- One of two cheeks that hold the upper eye of a front damper beside a vehicle's frame rail.
- Datum: the eye's axis, which runs along the vehicle.
- Rail: steel box tube, 60 mm high. Its side face is 46 mm inboard of datum and its underside 15 mm below.
- Eye: 24 mm wide, for an M10 bolt, with a cheek on each side. It turns a little as the wheel moves.
- The damper leans 10 degrees inward toward its top. Its 66 mm spring seat begins 35 mm below datum.
- Load: 5.9 kN along the damper from its fully compressed spring, shared by both cheeks; a rubber bump stop can briefly double it.
- Wet and gritty; 480 a year.

Each cheek takes 2.95 kN at 46 mm from the rail, so it is a short bracket in bending. A flat plate standing on edge does that best: 6 mm S235, laser cut and welded to the rail's side.

The root is 51 mm high, from 11 below the eye to 40 above. That uses nearly the whole side of the rail and leaves about 4 mm at each end for the weld. Bending there is 2.9 kN x 46 mm = 134 N m on 2600 mm³, about 52 MPa. Twice that, with the bump stop, is still under half of what S235 bears. Toward the eye the plate narrows to 40 mm, which stays well above the spring seat. The bolt presses on the 6 mm edge with about 49 MPa.

The 10.2 mm hole is drilled after welding, so that both cheeks line up and the bolt slides through.

CAD program (build123d, mm):

```python
"""Damper tower."""

from math import cos, radians, sin
from build123d import *

WHEELBASE = 1300
FRONT_Y = -WHEELBASE / 2
TUBE = 40
RAIL_X = 170
PLATE_T = 6
LOWER_Z = 155
ARM_T = 10
DAMPER_L = 310
DAMPER_LEAN = 10
LUG_REACH = 35
DAMPER_OUT, DAMPER_UP = DAMPER_L * sin(radians(DAMPER_LEAN)), DAMPER_L * cos(radians(DAMPER_LEAN))
FRONT_EYE = (290, FRONT_Y, LOWER_Z + ARM_T / 2 + LUG_REACH)
FRONT_TOP_EYE = (FRONT_EYE[0] - DAMPER_OUT, FRONT_Y, FRONT_EYE[2] + DAMPER_UP)
Z = Vector(0, 0, 1)


def bar(diameter, start, way, length):
    return Solid.make_cylinder(diameter / 2, length, Plane(start, z_dir=way))


def bore(diameter, starts, way, depth):
    """Holes in the piece being built."""
    add([bar(diameter, start, way, depth) for start in starts], mode=Mode.SUBTRACT)


def outline(points, radius=0):
    """A polygon with round corners; a third number gives a corner its own radius."""
    with BuildSketch() as sketch:
        Polygon(*[p[:2] for p in points], align=None)
        for p in points:
            if r := p[2] if len(p) > 2 else radius:
                fillet(sketch.vertices().sort_by_distance(p[:2])[0], r)
    face = sketch.face()
    return face if face.normal_at().Z > 0 else -face


def plate(points, thickness, holes=(), radius=0, windows=()):
    """A flat piece about its middle plane; holes: (x, y, diameter)."""
    with BuildPart() as part:
        extrude(outline(points, radius), amount=thickness / 2, both=True)
        for window in windows:
            extrude(window, amount=thickness, both=True, mode=Mode.SUBTRACT)
        for x, y, diameter in holes:
            bore(diameter, [(x, y, -thickness)], Z, 2 * thickness)
    return part.part


reach = FRONT_TOP_EYE[0] - RAIL_X - TUBE / 2

result = plate([(-reach, -11), (-22, -17, 20), (17, -17, 15), (17, 17, 15), (-reach, 40)], PLATE_T, [(0, 0, 10.2)])
```
